A digital force gauge lies flat on a tester's deck, where the operator reads it and presses its keys. It can only be screwed from behind, and the deck below it can't be reached once the machine is built. Something has to go between.

Origin: centre of a rectangle of four M4 threads in the deck, at (±86, ±33). The gauge is 164 mm long, from x −93 to 71. It is 57 wide over its left half and 65 over its right, and weighs under 0.4 kg. Its back has M4 threads at (−56, ±15) and (34, ±15). A plug leaves each end.

The gauge must sit flat and come off for calibration with a hex key from above. Loads are those of a finger on the keys. Ten a year; it is in plain view.

Two sets of screws point in opposite directions, so this is a plate counterbored from both sides. The gauge is first screwed on from below, and the pair is then screwed to the deck from above. For calibration, four screws release both.

M4 heads are 4 mm high. Counterbores 4.5 mm deep hide them on either face, so gauge and deck both meet a flat surface. At 8 mm thick the plate keeps 3.5 mm under each head.

The outline of 184 x 78 mm puts the deck's screws in the corners. At the left they lie just outside the gauge's narrow half, so a key reaches them with the gauge in place; at the right they lie beyond its end. Corners are rounded to 3 mm.

It is milled from 6061 and anodised black.

CAD program (FreeCAD, mm):

```python
"""Gauge plate."""

import FreeCAD as App
import Part
from FreeCAD import Vector

CLEARANCE = {3: 3.4, 4: 4.5, 5: 5.5, 6: 6.6}
COUNTERBORE = {3: 6.5, 4: 8, 5: 9.5, 6: 11}
GAUGE_PLATE_X = -186
GAUGE_PLATE_L = 184
GAUGE_PLATE_W = 78
GAUGE_PLATE_T = 8
GAUGE_PLATE_SCREWS = [(x, y) for x in (-86, 86) for y in (-33, 33)]
GAUGE_X = -197
GAUGE_SCREWS = [(x, y) for x in (-45, 45) for y in (-15, 15)]
UP = Vector(0, 0, 1)
DOWN = Vector(0, 0, -1)


def on_z(z, points, dx=0, dy=0):
    return [Vector(x + dx, y + dy, z) for x, y in points]


def counterbored(m, through, points, way):
    sunk = m + 0.5
    tools = []
    for p in points:
        tools.append(Part.makeCylinder(COUNTERBORE[m] / 2, sunk, p, way))
        tools.append(Part.makeCylinder(CLEARANCE[m] / 2, through, p, way))
    return tools


plate = Part.makeBox(GAUGE_PLATE_L, GAUGE_PLATE_W, GAUGE_PLATE_T,
                     Vector(-GAUGE_PLATE_L / 2, -GAUGE_PLATE_W / 2, 0))
corners = [e for e in plate.Edges if abs(e.CenterOfMass.z - GAUGE_PLATE_T / 2) < 1e-6]
plate = plate.makeFillet(3, corners)

holes = counterbored(4, GAUGE_PLATE_T, on_z(GAUGE_PLATE_T, GAUGE_PLATE_SCREWS), DOWN)
holes += counterbored(4, GAUGE_PLATE_T, on_z(0, GAUGE_SCREWS, GAUGE_X - GAUGE_PLATE_X), UP)
plate = plate.cut(holes[0].multiFuse(holes[1:])).removeSplitter()

result = plate
Part.show(result)
```
